- The crossbar at the top of a robot's mast. It holds antennas and a signal lamp steady, since heading is worked out from the line between the two satellite antennas.
- Datum: the mast's centre plane (x) and the robot's centre (y rearward); the underside of the 3 mm top is at z = 0, and z points down.
- Satellite antennas: 80 mm across, M16 studs 14 mm long, at (±222, 258).
- Signal lamp: 50 mm across, 182 high, 350 g, M22 stud, at (0, 258).
- Radio aerials: M6 studs at (±60, 224).
- Supports welded underneath: plates at x = ±79, y 211 to 286; struts 90 mm wide, outer faces at x = ±258, y 230 to 320.
- Cables rise from the mast and reach the studs from below and in front.
- Wind, rain, vibration of the tracks.
- One per robot, 100 a year.

Steadiness decides this part: if the bar flexes, the heading wanders. A flat 3 mm strip 116 mm deep has a second moment of only about 260 mm⁴. Folding a 68 mm skirt down along the rear edge raises it to about 210,000 mm⁴ for one bend. The front stays open for the cables.

It is S235 sheet, 3 mm, laser cut and folded to a 3 mm inner radius, and welds to its supports. The thickness also leaves 11 mm of the antennas' studs for their nuts.

The top is 524 mm long, so it ends level with the antennas' outer edges and leaves 4 mm outside the struts for a weld. The front corners are cut back. The skirt is 500 mm wide, shorter than the top, and its lower corners taper by 30 mm. Holes are 0.3 mm over the studs: 16.3, 22.3 and 6.3 mm.

The part in build123d (millimetres):

```python
"""Head bar."""

import math
from build123d import *

Z = Vector(0, 0, 1)
EDGE_BREAK = 0.3  # on the cut edges of plates and tubes that are too large to tumble
THIN_T = 3
MAST_FRONT = 210
MAST_REAR = 328
HEAD_X = 262
SKIRT_X, SKIRT_H, SKIRT_TAPER = 250, 68, 30
STRUT_W = 90
STRUT_Y = 275
ANTENNA_X = 222
ANTENNA_Y = 258
AERIAL_X, AERIAL_Y = 60, 224


def rounded(points, radius):
    """A polygon with rounded corners; a third number in a point is that corner's own radius."""
    with BuildSketch() as sketch:
        with BuildLine():
            Polyline([p[:2] for p in points], close=True)
        make_face()
        for p in points:
            if r := (p[2] if len(p) > 2 else radius):
                fillet(sketch.vertices().sort_by_distance((*p[:2], 0))[0], r)
    return sketch.sketch


def setback(angle, t):
    """From the sharp outer corner of a bend of inner radius t to its tangent."""
    return 2 * t * math.tan(math.radians(angle / 2))


def flange(start, way, angle, t, width, leaf):
    """A bend of radius t and its leaf, from the edge at start of a sheet under z = 0, up toward +z. The leaf's sketch has x along the bend."""
    root = Plane(origin=start, x_dir=(way[1], -way[0], 0), z_dir=Z)
    sin, cos = math.sin(math.radians(angle)), math.cos(math.radians(angle))
    tip = Plane(origin=root.from_local_coords((0, t * sin, t - t * cos)), x_dir=root.x_dir, z_dir=Z * cos - root.y_dir * sin)
    with BuildPart() as part:
        with BuildSketch(Plane(origin=root.origin, x_dir=root.x_dir, z_dir=root.y_dir)):
            Rectangle(width, t, align=(Align.CENTER, Align.MIN))
        revolve(axis=Axis(root.origin + Z * t, root.x_dir), revolution_arc=angle)
        with BuildSketch(tip):
            add(leaf)
        extrude(amount=-t)
    return part.part


def cut_edges(part, t):
    """The outline, windows and slots of a sheet piece of thickness t, on both faces; not its round holes and bend reliefs."""
    beside = {}
    for face in part.faces():
        for edge in face.edges():
            beside.setdefault(edge, []).append(face)
    square = [edge for edge, faces in beside.items() if len(faces) == 2 and abs(faces[0].normal_at(edge @ 0.5).dot(faces[1].normal_at(edge @ 0.5))) < 0.1]
    windows = {edge for face in part.faces() for wire in face.inner_wires() for edge in wire.edges()}
    return [edge for edge in square if not edge.is_closed and (edge in windows or edge.length > max(2 * t + 1, 10) or edge.geom_type == GeomType.CIRCLE and edge.radius > t + 0.5)]


HEAD_HOLES = [(16.3, [(s * ANTENNA_X, ANTENNA_Y) for s in (1, -1)]), (22.3, [(0, ANTENNA_Y)]), (6.3, [(s * AERIAL_X, AERIAL_Y) for s in (1, -1)])]


def head_bar_blank():
    """Face down: the bar's top face lies at z = -3, and the skirt points to +z; y is the robot's."""
    bend = setback(90, THIN_T)
    rear = MAST_REAR - bend
    with BuildPart() as bar:
        with BuildSketch():
            half = [(HEAD_X - 22, MAST_FRONT - 4), (HEAD_X, STRUT_Y - STRUT_W / 2 - 4), (HEAD_X, rear, 3), (SKIRT_X, rear, 0)]
            add(rounded(half + [(-x, *rest) for x, *rest in half[::-1]], 8))
            for d, places in HEAD_HOLES:
                with Locations(*places):
                    Circle(d / 2, mode=Mode.SUBTRACT)
        extrude(amount=-THIN_T)
        skirt = [(SKIRT_X, 0, 0), (SKIRT_X, SKIRT_H - bend - SKIRT_TAPER), (SKIRT_X - SKIRT_TAPER, SKIRT_H - bend)]
        add(flange((0, rear, 0), (0, 1), 90, THIN_T, 2 * SKIRT_X, rounded(skirt + [(-x, *rest) for x, *rest in skirt[::-1]], 6)))
    return bar.part


with BuildPart() as bar:
    add(head_bar_blank())
    for skirt in (True, False):
        chamfer([edge for edge in cut_edges(bar.part, THIN_T) if (edge.center().Z > THIN_T) == skirt], EDGE_BREAK)

result = bar.part
```
